This bracket hangs a gearmotor under the robot's neck plate, where a toothed belt takes its motion to the head's spindle. Datum: the plate's underside, on the motor's axis.

- Plate: two M5 threads, 48 mm to each side of the axis.
- Motor: upright, 46 mm across, its face 89 mm down. The face has a 22 mm boss and four M3 threads on a 39 mm circle, at 45 degrees.
- Pulley on the motor's shaft: 32 mm across, from 56 to 82 mm down.
- Spindle: its axis is 78.4 mm in front. Round it, a flange of 104 mm diameter reaches 8 mm below the plate.

The belt is endless. The motor must move 11 mm toward the spindle to lay it on, and 3 mm away to tension it. The belt pulls with up to 500 N toward the spindle, 74 mm down. Dry inside the robot; 60 a year.

The pulley needs free space between plate and motor, and the belt must leave toward the front. A hat-shaped strap gives both: two feet under the plate, two legs, and a floor whose underside is the motor's seat at 89 mm.

I bend it from 40 x 3 mm flat bar in 5052 aluminium, which takes the 4 mm inner radius. The legs stand 65 mm apart inside, well clear of the 32 mm pulley. Their 40 mm width lies along the belt's pull, where they are stiff: 500 x 74 = 37,000 N mm on two sections of 800 mm³ is 23 MPa.

Each foot has a slot, 5.5 mm wide, which lets the bracket travel 11 mm inward and 3 mm outward from its working place. Slid fully in, the bracket still clears the spindle's flange by about 5 mm.

The floor has a 22.5 mm hole for the boss and four of 3.4 mm for the screws. They are drilled in a jig after bending; the slots are milled.

The model, in CadQuery:

```python
"""Pan bracket."""

import cadquery as cq

SIDES = (1, -1)
CLEAR = {2.2: 2.6, 2.9: 3.4, 3: 3.4, 3.5: 4, 4: 4.5, 5: 5.5, 6: 6.6, 8: 9, 10: 11}  # clearance holes
BEND_R = {3: 4, 5: 6, 8: 15}  # inner radius of folds, by thickness
WALL = 4
TORSO_TOP = 1240
SHEET = 3
NECK_T = 6
NECK_Z = TORSO_TOP - WALL
NECK_BEARING = (40, 68, 15)
NECK_SPACER = 26
HOUSING_Z = NECK_Z - NECK_T
PULLEY_Z = HOUSING_Z - 2 * NECK_BEARING[2] - NECK_SPACER  # top of both pulleys
PULLEY_H = 26
PAN_BRACKET_W = 40
PAN_SEAT_Z = PULLEY_Z - PULLEY_H - 7
PAN_PCD = 35
PAN_FEET_X = 48
PAN_SLIDE = (11, 3)  # slots in the pan bracket's feet: inward to lay the belt on, outward to tension it


def both_sides(half):
    """A whole outline from the corners on its +x side."""
    return [*half, *((-p[0], *p[1:]) for p in half[::-1])]


PAN_SLOTS = [(s * PAN_FEET_X, (PAN_SLIDE[0] - PAN_SLIDE[1]) / 2) for s in SIDES]


def make_pan_bracket():
    """Hangs under the neck plate at z = 0; the motor's face bears on its underside."""
    drop = PAN_SEAT_Z - HOUSING_Z
    end = PAN_FEET_X + 12
    inside = 34 - SHEET / 2
    outside = 34 + SHEET / 2
    upper = both_sides([(end, 0), (inside, 0), (inside, drop + SHEET)])
    lower = both_sides([(end, -SHEET), (outside, -SHEET), (outside, drop)])
    return (
        cq.Workplane("XZ")
        .polyline(upper + lower[::-1])
        .close()
        .extrude(PAN_BRACKET_W / 2, both=True)
        # folds: inner radii, then outer radii
        .edges("|Y and (not (<X or >X or <Z or >Z))")
        .fillet(BEND_R[SHEET])
        .edges("|Y and (<Z or >Z) and (not (<X or >X))")
        .fillet(BEND_R[SHEET] + SHEET)
        # motor seat
        .copyWorkplane(cq.Workplane("XY", origin=(0, 0, drop)))
        .circle(22.5 / 2)
        .polarArray((PAN_PCD + 4) / 2, 45, 360, 4)
        .circle(CLEAR[3] / 2)
        .cutBlind(SHEET)
        # slots in the feet
        .copyWorkplane(cq.Workplane("XY"))
        .pushPoints(PAN_SLOTS)
        .slot2D(sum(PAN_SLIDE) + CLEAR[5], CLEAR[5], 90)
        .cutBlind(-SHEET)
    )


result = make_pan_bracket()
```
